In a contactor's magnet a hinged armature swings up when the coil is switched off and lands on a rubber buffer. This part holds the buffer. It must also give the yoke a larger pole face under the armature.

Datum: y rearward from the core's axis, z up from the frame bar's top face.

- Yoke: 70 wide and 8 thick, back face at y 53, top at z 54.7, M8 threads at x ±16, z 37.
- Armature: 74 wide, underside at z 55.5 when closed. It must land on the core's pole only.
- Buffer: a 15 mm rubber tube across the armature on an M5 screw, axis at y 29.3, z 82.7, adjustable 2 down and 5 up.
- Added pole face: at least 560 mm², the yoke's own area.
- A key comes down through the armature behind y 74.
- About 8 N at rest, and a blow at each of 2.5 million openings.

Buffer and pole face both sit round the yoke's top, so one piece of 3 mm S235, laser-cut and bent to a U, serves both. Steel is needed anyway to carry flux.

The web bolts to the yoke's back through two 9 mm holes. The cheeks are 77 apart, which leaves the armature 1.5 mm each side. Upright slots, 5.5 wide, let the buffer's screw move from 2 below its nominal place to 6 above.

A lip 56 wide is folded back from the web's top edge, with a relief cut at each side so that it bends freely. Its flat part is 56 x 12 = 672 mm². The top lies at z 54.5, 1 mm under the closed armature, so it never takes the landing. It ends at y 71, clear of the key.

The model, in CadQuery:

```python
"""Stop bracket."""

import cadquery as cq

CLEAR = {3: 3.4, 4: 4.5, 5: 5.5, 6: 6.6, 8: 9, 10: 11}  # clearance holes
BRACKET_T = 3
BRACKET_R = 3
BRACKET_BEND = BRACKET_R + BRACKET_T
SHAFT_Y, SHAFT_Z, SWING = 15, 45.5, 10
SHAFT_A = 20
SHAFT_TOP = SHAFT_A / 2
MAGNET_X, MAGNET_Y = 64.5, -90
YOKE_T = 8
YOKE_FACE = 45
FOOT_Z, CORE_L = -58, 108
DISC_T = 5
POLE_Z = FOOT_Z + CORE_L + DISC_T
YOKE_BACK = YOKE_FACE + YOKE_T
YOKE_BOLTS = (-16, 16)
STOP_BOLT_Z = 37
CHEEK_GAP, CHEEK_Z, CHEEK_TOP, CHEEK_HALF, CHEEK_KNEE = 77, (22, POLE_Z - 0.5), 100, 12, 68
LIP_W, LIP_L = 56, 18  # the stop bracket's lip widens the yoke's pole face under the armature
ARMATURE_T = 6
BUFFER_D = 15
BUFFER_ARM = -81
BUFFER_SLOT = 8
SHAFT = cq.Location((0, SHAFT_Y, SHAFT_Z), (1, 0, 0), -SWING)
BUFFER_AT = cq.Vector(
    *(SHAFT * cq.Location((MAGNET_X, BUFFER_ARM, SHAFT_TOP + ARMATURE_T + BUFFER_D / 2))).toTuple()[0]
)

inner = CHEEK_GAP / 2
outer = inner + BRACKET_T
web, root = YOKE_BACK + BRACKET_T, YOKE_BACK - BRACKET_R
y, (low, high) = BUFFER_AT.y - MAGNET_Y, CHEEK_Z
front, rear = y - CHEEK_HALF, y + CHEEK_HALF

# the web, bent forward at both ends
bracket = (
    cq.Workplane("XY", origin=(0, 0, low))
    .polyline([
        (-outer, root - 1), (-outer, web), (outer, web), (outer, root - 1),
        (inner, root - 1), (inner, YOKE_BACK), (-inner, YOKE_BACK), (-inner, root - 1),
    ])
    .close()
    .extrude(high - low)
    .edges("|Z").edges(">>Y[-2]").fillet(BRACKET_R)
    .edges("|Z and >Y").fillet(BRACKET_BEND)
)

# the cheeks
cheek = (
    cq.Workplane("YZ", origin=(inner, 0, 0))
    .polyline([
        (root, low), (root, high), (rear, high), (rear, CHEEK_TOP),
        (front, CHEEK_TOP), (front, CHEEK_KNEE), (y + 2, high), (y + 2, low),
    ])
    .close()
    .extrude(BRACKET_T)
)
for a, b, radius in [
    (rear, CHEEK_TOP, 11), (front, CHEEK_TOP, 11), (front, CHEEK_KNEE, 10), (y + 2, high, 10), (y + 2, low, 3)
]:
    corner = cq.selectors.NearestToPointSelector((inner + BRACKET_T / 2, a, b))
    cheek = cheek.edges("|X").edges(corner).fillet(radius)
bracket = bracket.union(cheek).union(cheek.mirror("YZ"))

# frees the lip, with a relief at each side
root_z = high - BRACKET_BEND
relief = (
    cq.Workplane("XZ", origin=(0, YOKE_BACK, 0))
    .center(0, (root_z + high) / 2)
    .rect(LIP_W, high - root_z)
    .extrude(-BRACKET_T)
)
slots = (
    cq.Workplane("XZ", origin=(0, YOKE_BACK, 0))
    .pushPoints([(side * (LIP_W + BRACKET_T) / 2, high) for side in (-1, 1)])
    .slot2D(2 * BRACKET_BEND + 1 + BRACKET_T, BRACKET_T, 90)
    .extrude(-BRACKET_T)
)
bracket = bracket.cut(relief).cut(slots)

# the lip
lip = (
    cq.Workplane("YZ", origin=(-LIP_W / 2, 0, 0))
    .polyline([
        (YOKE_BACK, root_z - 1), (YOKE_BACK, high), (YOKE_BACK + LIP_L, high),
        (YOKE_BACK + LIP_L, high - BRACKET_T), (web, high - BRACKET_T), (web, root_z - 1),
    ])
    .close()
    .extrude(LIP_W)
)
for a, b, radius in [(YOKE_BACK, high, BRACKET_BEND), (web, high - BRACKET_T, BRACKET_R)]:
    lip = lip.edges("|X").edges(cq.selectors.NearestToPointSelector((0, a, b))).fillet(radius)
bracket = bracket.union(lip)

# the slots set the contact gap
contact_slots = (
    cq.Workplane("YZ")
    .center(y, BUFFER_AT.z + BUFFER_SLOT / 4)
    .slot2D(BUFFER_SLOT + CLEAR[5], CLEAR[5], 90)
    .extrude(CHEEK_GAP, both=True)
)
bolts = (
    cq.Workplane("XZ")
    .pushPoints([(x, STOP_BOLT_Z) for x in YOKE_BOLTS])
    .circle(CLEAR[8] / 2)
    .extrude(-2 * YOKE_BACK)
)

result = bracket.cut(contact_slots).cut(bolts)
```
